- Carries heat from a TO-220 voltage regulator, lying flat on a circuit board, into still air of up to 40 °C. The junction must stay below 125 °C; the heat per regulator isn't measured yet, so use the room well.
- Datum: the axis of the M3 screw that clamps regulator, pad and this part to the board.
- The regulator's metal back is 10 mm wide and runs from 2.8 mm behind the axis to 12.8 mm ahead of it.
- The thermal pad between them is 12.7 mm wide and 0.25 mm thick, from 6 mm behind the axis to 13 mm ahead.
- The regulator's three 1 mm legs turn down into the board 17 mm ahead of the axis. Don't touch them.
- Needed: 900 a year, without press tools.

The regulator and pad cover most of a compact flat base, and the board covers its underside, so the cooling surface has to stand up at the sides. The part is a U of 1.2 mm aluminium 5052-H32, 19 x 19 mm and 9.5 mm high. Both faces of its two walls give about 520 mm² of open surface.

A laser cuts the blank and a brake folds it, so no press tool is needed. The inside bend radius equals the sheet's thickness, which this alloy folds without cracking. Between the bends 14.2 mm stays flat, enough for the 12.7 mm pad.

Four slots in each wall leave five fins, 2.4 mm wide and 5.5 mm long. The slots hardly change the surface, but let air cross the U. They are 1.75 mm wide, more than the sheet's thickness, so they cut cleanly.

The base is centred 3.5 mm ahead of the screw, under the pad, and ends 3.5 mm short of the legs. The screw hole is 3.4 mm. Black anodising helps the walls radiate.

The model, in OpenSCAD:

```openscad
// Heat sink.

$fn = 96;
eps = 0.01;

sink_size = 19;
sink_height = 9.5;
sink_sheet = 1.2;
sink_bend_r = 1.2;
sink_x = 3.5;
fins = 5;
fin_width = 2.4;
fin_length = 5.5;
fin_pitch = (sink_size - fin_width) / (fins - 1);
screw_hole = 3.4;

// Rectangle standing on the x axis, with its two lower corners rounded
module round_bottom(width, height, r) {
    hull() {
        for (side = [-1, 1])
            translate([side * (width / 2 - r), r])
                circle(r);
        translate([-width / 2, r])
            square([width, height - r]);
    }
}

module channel_profile() {
    difference() {
        round_bottom(sink_size, sink_height, sink_bend_r + sink_sheet);
        translate([0, sink_sheet])
            round_bottom(sink_size - 2 * sink_sheet, sink_height, sink_bend_r);
    }
}

module sink() {
    slot_width = fin_pitch - fin_width;

    difference() {
        translate([sink_x, 0, 0])
            rotate([90, 0, 90])
                linear_extrude(sink_size, center = true)
                    channel_profile();

        // Slots between the fins
        for (i = [0 : fins - 2])
            translate([sink_x + (i - (fins - 2) / 2) * fin_pitch - slot_width / 2,
                       -sink_size / 2 - eps,
                       sink_height - fin_length])
                cube([slot_width, sink_size + 2 * eps, fin_length + eps]);

        // Screw hole
        translate([0, 0, -eps])
            cylinder(h = sink_sheet + 2 * eps, d = screw_hole);
    }
}

sink();
```
